The turning unit of a glue dispenser has an upright front plate with the spindle and an upright rear plate. This part joins them at the top. Heights are from the axes of the screws that hold it.
- The plates' inner faces are 92 apart. Each has two M4 screws, 35 either side of the middle.
- Thin side covers lie at ±41. Each has two M3 screws, 56 apart, at the same height; the front one is 17 behind the front plate's inner face.
- Below, a bearing flange behind the front plate reaches up to 8 under the screws, and a belt pulley up to 17.
- A needle passes 11 above the screws, and the part must stay below it.
- Someone loading a part may press on the spindle with 100 N, about 90 ahead of the front plate. The screws of the matching lower plate are 147 further down.
- 300 a year; the unit is opened to change its belt.

All eight screws enter from the edges, so the plate's thickness has to suit threads in its edge. At 12 mm an M4 thread keeps 4 mm of metal above and below. The upper face then lies 6 mm above the screws, 5 mm under the needle, and the lower face clears the bearing flange by 2 mm and the pulley by 11 mm.

A push of 100 N at 90 mm makes 9 N m. Over 147 mm between upper and lower plate that is about 61 N, shared by two M4 screws in threads 8 mm deep, so strength doesn't set the size.

It is milled from 6061-T6 plate to 82 x 92 mm. The two 82 mm edges set the distance between front and rear plates, so they must be parallel and square. The M3 threads for the covers are 6 mm deep and stay clear of the M4 holes near the corners.

The model, in build123d:

```python
"""Rotary top plate. The origin is the middle of its lower face, 6 below the screws' axes; the front plate is toward -y."""

from collections import namedtuple
from build123d import *

UP, DOWN, LEFT, RIGHT, FORE, AFT = (0, 0, 1), (0, 0, -1), (-1, 0, 0), (1, 0, 0), (0, -1, 0), (0, 1, 0)
PITCH = {3: 0.5, 4: 0.7, 5: 0.8, 6: 1, 20: 1.5}  # ISO 261 coarse; M20 is a cable gland's, EN 60423
CLEARANCE = {3: 3.4, 4: 4.5, 5: 5.5, 6: 6.6}  # ISO 273 medium
COUNTERBORE = {3: 6.5, 4: 8, 5: 9.5}  # for ISO 4762 heads
LEAD_IN = 0.3
Drilling = namedtuple("Drilling", "at along d depth through screw thread sink ream reamed", defaults=(True, 0, 0, 0, 0, 0))


def place(origin, z=UP, x=None):
    return Plane(origin, x_dir=x, z_dir=z).location


def grid(xs, ys, zs):
    return [(x, y, z) for x in xs for y in ys for z in zs]


def both(half, middle=0):
    return (middle - half, middle + half)


def passing(screw, spots, depth, along=DOWN, sink=0):
    """Clearance holes for screws, counterbored by sink."""
    return [Drilling(Vector(s), Vector(along), CLEARANCE[screw], depth, True, screw, 0, sink) for s in spots]


def tapped(screw, spots, thread, along=DOWN, through=False):
    """Tapped holes; a blind one is drilled two pitches deeper than its thread."""
    depth = thread if through else thread + 2 * PITCH[screw]
    return [Drilling(Vector(s), Vector(along), screw - PITCH[screw], depth, through, screw, thread) for s in spots]


def mating(holes, source, target, thread, through=False, gap=0):
    """The tapped holes that the piece at target needs for the screws that pass the piece at source."""
    exits = [Plane(target.inverse() * source * place(h.at + h.along * (h.depth + gap), h.along)) for h in holes]
    return [tapped(h.screw, [p.origin], thread, p.z_dir, through)[0] for h, p in zip(holes, exits)]


DECK_TOP = 132
Stage = namedtuple("Stage", "at travel pose carriage blocks rail motor idler start end")
Y = Stage(place((0, 316, DECK_TOP), UP, AFT), 300, 1, 100, both(25), 410, 211, -209, -244, 268)


def slide_at(s):
    return s.at * Pos(s.pose, 0, 0)


TABLE_T = 10
TABLE_Z = 43
TABLE_AT = slide_at(Y) * Pos(0, 0, TABLE_Z) * Rot(0, 0, -90)
U_W = 82
U_H = 159
U_D = 110
U_FRONT_T = 10
U_REAR_T = 8
U_SHELF_T = 12
U_COVER_T = 2
U_SHELF_L = U_D - U_FRONT_T - U_REAR_T
U_AT = TABLE_AT * Pos(0, 56, TABLE_T)  # the middle of the housing's lower front edge
U_FRONT_AT, U_REAR_AT = U_AT * place((0, U_FRONT_T, U_H / 2), FORE, RIGHT), U_AT * place((0, U_D - U_REAR_T, U_H / 2), AFT, LEFT)
U_FOOT_AT, U_TOP_AT = (U_AT * Pos(0, U_FRONT_T + U_SHELF_L / 2, z) for z in (0, U_H - U_SHELF_T))
U_SIDES_AT = [U_AT * place((way * U_W / 2, U_D / 2, U_H / 2), (way, 0, 0), (0, way, 0)) for way in (-1, 1)]
U_CORNERS = both(35), both((U_H - U_SHELF_T) / 2)
U_FRONT_SCREWS = passing(4, grid(*U_CORNERS, [U_FRONT_T]), U_FRONT_T, sink=4.2)
U_REAR_SCREWS = passing(4, grid(*U_CORNERS, [U_REAR_T]), U_REAR_T, sink=2.2)
U_SIDE_SCREWS = passing(3, grid(both(28), U_CORNERS[1], [U_COVER_T]), U_COVER_T)
U_TOP_HOLES, U_FOOT_EDGE_HOLES = (
    [h for screws, at, thread in ((U_FRONT_SCREWS, U_FRONT_AT, 8), (U_REAR_SCREWS, U_REAR_AT, 8), (U_SIDE_SCREWS, U_SIDES_AT[0], 6), (U_SIDE_SCREWS, U_SIDES_AT[1], 6))
     for h in mating(screws[level::2], at, shelf, thread)] for level, shelf in ((1, U_TOP_AT), (0, U_FOOT_AT)))


def drill(holes):
    """Cuts the holes into the part that is being built; threads stand at their major diameter."""
    cutters = []
    for h in holes:
        mouth = Plane(h.at, z_dir=h.along)
        cutters.append(Solid.make_cylinder(h.d / 2, h.depth, mouth))
        if h.thread:
            cutters[-1] = Solid.make_cylinder(h.screw / 2, h.thread, mouth)
        if h.ream:
            cutters[-1] = Solid.make_cylinder(h.ream / 2, h.reamed, mouth)
            cutters.append(Solid.make_cone(h.ream / 2 + LEAD_IN, h.ream / 2, LEAD_IN, mouth))
        if not h.through:
            sized = h.thread + h.reamed
            cutters.append(Solid.make_cylinder(h.d / 2, h.depth - sized, mouth.offset(sized)))
            cutters.append(Solid.make_cone(h.d / 2, 0, 0.3 * h.d, mouth.offset(h.depth)))
        if h.sink:
            cutters.append(Solid.make_cylinder(COUNTERBORE[h.screw] / 2, h.sink, mouth))
    add(cutters, mode=Mode.SUBTRACT)


def prism(sketch, z0, z1, mode=Mode.ADD):
    extrude(Pos(0, 0, z0) * sketch, amount=z1 - z0, dir=UP, mode=mode)


def oblong(length, width, radius=0, x=0, y=0):
    with BuildSketch() as sketch:
        with Locations((x, y)):
            RectangleRounded(length, width, radius) if radius else Rectangle(length, width)
    return sketch.sketch


sketch = oblong(U_W, U_SHELF_L)
thickness = U_SHELF_T
holes = U_TOP_HOLES

with BuildPart() as part:
    prism(sketch, 0, thickness)
    drill(holes)

result = part.part
```
